Mains-voltage coil pins stick out through a slot in a motor's steel can, and this part covers them and lets four leads out through a grommet made for a 6 mm hole. The can has a 58 mm bore and a 1 mm wall. From the front plate's rear face the slot runs back 27 mm, 19 mm wide; it is open at the plate until the can slides on, after this part is in place. Two bobbin noses, 16 mm wide, lie at 16.7 to 22.5 mm and reach 31.5 mm from the motor's axis, and their pins reach 35.5 mm. Between the front bobbin's cheeks, from 5 to 16.7 mm, the space outside the winding is free beyond 26.8 mm radius. It gets warm from the winding and must stay put if the leads are pulled. Annual quantity: 60,000.

The can itself can hold this cover, so it needs no screws. Two wings, 23.5 mm across, lie under the 19 mm slot's edges and stop the hood from being pulled out. They are 11 mm long and sit between the front bobbin's cheeks, just clear of the winding. The can slides over them at assembly.

The body is 18.8 x 26.8 mm and fills the slot with about 0.1 mm of play all round, so only a fine gap is left beside the live pins. Its 1.2 mm walls leave 16.4 mm inside at the foot, enough for the 16 mm noses. The top stands 41 mm from the motor's axis. That leaves 4.3 mm between the pins' tips and its inner face, where the leads turn forward to the 6 mm grommet hole.

It is moulded in flame-retardant glass-filled nylon, which insulates and stands the winding's heat. Walls with 0.6° of draft, and wings at the open end, let a plain two-part mould form it without slides.

CAD program (FreeCAD, mm):

```python
"""Lead hood. It fills the can's slot, and two wings lie under the slot's edges. Y runs back along the motor's axis from the front plate's front face, 3 mm ahead of its rear face, and Z out from the axis."""

import math

import FreeCAD as App
import Part
from FreeCAD import Vector

EDGE_R = 0.5
CAN_D = 60
CAN_T = 1
CAN_DEPTH = 42.8
CAN_BORE = CAN_D - 2 * CAN_T
PLATE_T = 3
PLAY = 0.1
SPACER_T = 2.1
YOKE_T = 2
BOBBIN_L = 13.5
NOSE_W = 16
PHASE_L = BOBBIN_L + 2 * YOKE_T
STATOR_FRONT = PLATE_T + SPACER_T
PHASES = [STATOR_FRONT, STATOR_FRONT + PHASE_L]
SLOT_END = 30
HOOD_WALL = 1.2
HOOD_TOP = 41
SLOT_W = NOSE_W + 2 * (HOOD_WALL + 3 * PLAY)
WING_FOOT, WING_SPAN, WING_L = 25.8, 23.5, 11
LEAD_HOLE = 6
LEAD_Z = 9.5
COILS = [z + PHASE_L / 2 for z in PHASES]
MOULD_DRAFT = 0.6


def hood_body(inset):
    x = SLOT_W / 2 - PLAY - inset
    y = (SLOT_END - PLATE_T) / 2 - PLAY - inset
    height = HOOD_TOP - inset - WING_FOOT
    draft = height * math.tan(math.radians(MOULD_DRAFT))
    # The wedge narrows along its Y, which is then turned up to Z
    body = Part.makeWedge(-x, 0, -y, -y + draft, -x + draft,
                          x, height, y, y - draft, x - draft)
    body.Placement = App.Placement(Vector(0, (PLATE_T + SLOT_END) / 2, WING_FOOT),
                                   App.Rotation(Vector(1, 0, 0), 90))
    top = [e for e in body.Edges if e.CenterOfMass.z > HOOD_TOP - inset - 0.01]
    return body.makeFillet(HOOD_WALL + EDGE_R - inset, top)


def along(radius):
    return Part.makeCylinder(radius, 2 * CAN_DEPTH, Vector(0, -CAN_DEPTH, 0), Vector(0, 1, 0))


bore = along(CAN_BORE / 2 + PLAY)
bore = bore.cut(Part.makeBox(CAN_D, WING_L, CAN_D,
                             Vector(-CAN_D / 2, COILS[0] - WING_L / 2, -CAN_D / 2)))
hood = hood_body(0).cut(bore)

wings = Part.makeBox(WING_SPAN, WING_L, CAN_D,
                     Vector(-WING_SPAN / 2, COILS[0] - WING_L / 2, WING_FOOT))
wings = wings.common(along(CAN_BORE / 2 - PLAY))
hood = hood.fuse(wings).removeSplitter()

hood = hood.cut(hood_body(HOOD_WALL))
hood = hood.cut(Part.makeCylinder(LEAD_HOLE / 2, HOOD_TOP, Vector(0, LEAD_Z, WING_FOOT)))

result = hood.removeSplitter()
Part.show(result)
```
